Three 50 V control conductors have to continue across each busbar trunking joint when a plastic contact carrier is plugged on from the front, and each needs its own link on the carrier's underside, 60,000 a year in all. With that underside and the joint's middle as datum, two 1.8 mm posts stand at ±4 mm between walls 5.2 mm apart, and from 19.5 mm outward a barrier hangs 5.5 mm down over the link's path. The silvered copper strips to be joined lie 10 mm down, start within 10 mm of the middle on either side and slide lengthwise with heat; they sit in slots 2.8 mm wide that narrow to 1.9 mm just above them, and each contact should press with about 2 N.

Contact has to be made by plugging on alone, so the link is a double leaf spring: phosphor bronze strip 0.6 mm thick, stamped, formed and silvered, since it must both conduct and flex.

A flat pad, 12 × 4.2 mm, fits between the walls and has two 1.9 mm holes for the posts, which also stop it turning. From there two arms slope down at about 34°, which becomes about 30° when the carrier is plugged on. That takes them more than 1 mm under the barriers and onto the strips 24 mm from the middle. The contacts then lie at least 14 mm in from the strips' ends, so heat cannot slide a strip out from under them.

The arms taper from 2 mm to 1 mm. At the contact they are 1.1 mm wide and pass the slot's 1.9 mm neck. The tips turn up by about 12°, and further once they are pressed, so that a moving strip slides under them without catching.

At an estimated 2.2 N the arm's root sees 2.2 × 16.5 × 6 / (1.9 × 0.6²) = 320 MPa. Arms formed just as they sit, with contacts only 0.3 mm into the strips, wouldn't reach that force: as an arm gives about 0.6 mm per newton, they would press with 0.3 / 0.6 = 0.5 N. So both arms are bent 3.5° further down at the pad, which sets the free contacts 1 mm lower and gives (0.3 + 1.0) / 0.6 = 2.2 N. The force is still to be tested.

The model, in CadQuery:

```python
"""Bus bridge. Its origin lies in the joint's middle, 1 mm below the carrier's underside, with Z toward the carrier."""

from math import atan2, cos, radians, sin
import cadquery as cq

CASING_D = 27.5
BUS_TOP = -9
CARRIER_Z = 1
PRELOAD = 0.2  # before their bends are rounded and the arms are bent further, the contacts lie about twice this far into the strips
BRIDGE_T, BRIDGE_W, BRIDGE_TIP_W, BRIDGE_R, BRIDGE_PAD_L, BRIDGE_PAD_W = 0.6, 2, 1, 1.2, 12, 4.2
BRIDGE_KNEE, BRIDGE_TOUCH, BRIDGE_TOE, BRIDGE_TOE_ANGLE = 7.5, 24, 2.5, 15
BRIDGE_FREE = 3.5  # degrees that the arms are bent further down than they sit, for about 2.2 N on a strip
POST_HOLE = 1.9
POST_PITCH = 8


def both_sides(half):
    """A section's points, from those of its right half."""
    return [*half, *[(-u, v) for u, v in reversed(half)]]


def bus_bridge_points(offset):
    """Right half of a line along the bus bridge, from the toe to the pad, that far above its middle line."""
    free, toe = radians(BRIDGE_FREE), radians(BRIDGE_TOE_ANGLE - BRIDGE_FREE)
    high = CARRIER_Z - BRIDGE_T / 2
    run, drop = BRIDGE_TOUCH - BRIDGE_KNEE, high - (BUS_TOP + BRIDGE_T / 2 - 2 * PRELOAD)
    touch, low = BRIDGE_KNEE + run * cos(free) - drop * sin(free), high - drop * cos(free) - run * sin(free)  # turned down about the knee
    arm = atan2(low - high, touch - BRIDGE_KNEE)
    corners = [  # each with the slopes on its two sides
        (touch + BRIDGE_TOE * cos(toe), low + BRIDGE_TOE * sin(toe), toe, toe),
        (touch, low, arm, toe),
        (BRIDGE_KNEE, high, 0, arm),
    ]
    points = []
    for x, z, a, b in corners:
        mitre = offset / cos((a - b) / 2)
        points.append((x - mitre * sin((a + b) / 2), z + mitre * cos((a + b) / 2)))
    return points


edge = [(BRIDGE_PAD_L / 2, BRIDGE_PAD_W / 2), (BRIDGE_PAD_L / 2, BRIDGE_W / 2), (BRIDGE_TOUCH + BRIDGE_TOE, BRIDGE_TIP_W / 2)]

# the arms taper, to pass the necks of the strips' slots
plan = (
    cq.Workplane("XY", origin=(0, 0, CARRIER_Z))
    .polyline(both_sides([*[(x, -y) for x, y in edge], *reversed(edge)]))
    .close()
    .extrude(-CASING_D)
    .edges("|Z")
    .filter(lambda e: abs(e.Center().x) < BRIDGE_KNEE and abs(e.Center().y) < BRIDGE_W)
    .fillet(BRIDGE_T)
)

upper = both_sides(bus_bridge_points(BRIDGE_T / 2))
lower = both_sides(bus_bridge_points(-BRIDGE_T / 2))
bridge = (
    cq.Workplane("XZ")
    .polyline([*upper, *reversed(lower)])
    .close()
    .extrude(BRIDGE_PAD_W, both=True)
)

# inside of the bends, then outside
bridge = (
    bridge.edges("|Y")
    .filter(lambda e: abs(e.Center().x) < BRIDGE_TOUCH + BRIDGE_TOE / 2)
    .edges("not (>Z or <Z)")
    .fillet(BRIDGE_R)
)
bridge = bridge.edges("|Y and (>Z or <Z)").fillet(BRIDGE_R + BRIDGE_T)

result = (
    bridge.intersect(plan)
    .copyWorkplane(cq.Workplane("XY", origin=(0, 0, CARRIER_Z)))
    .rarray(POST_PITCH, 1, 2, 1)
    .hole(POST_HOLE)
)
```
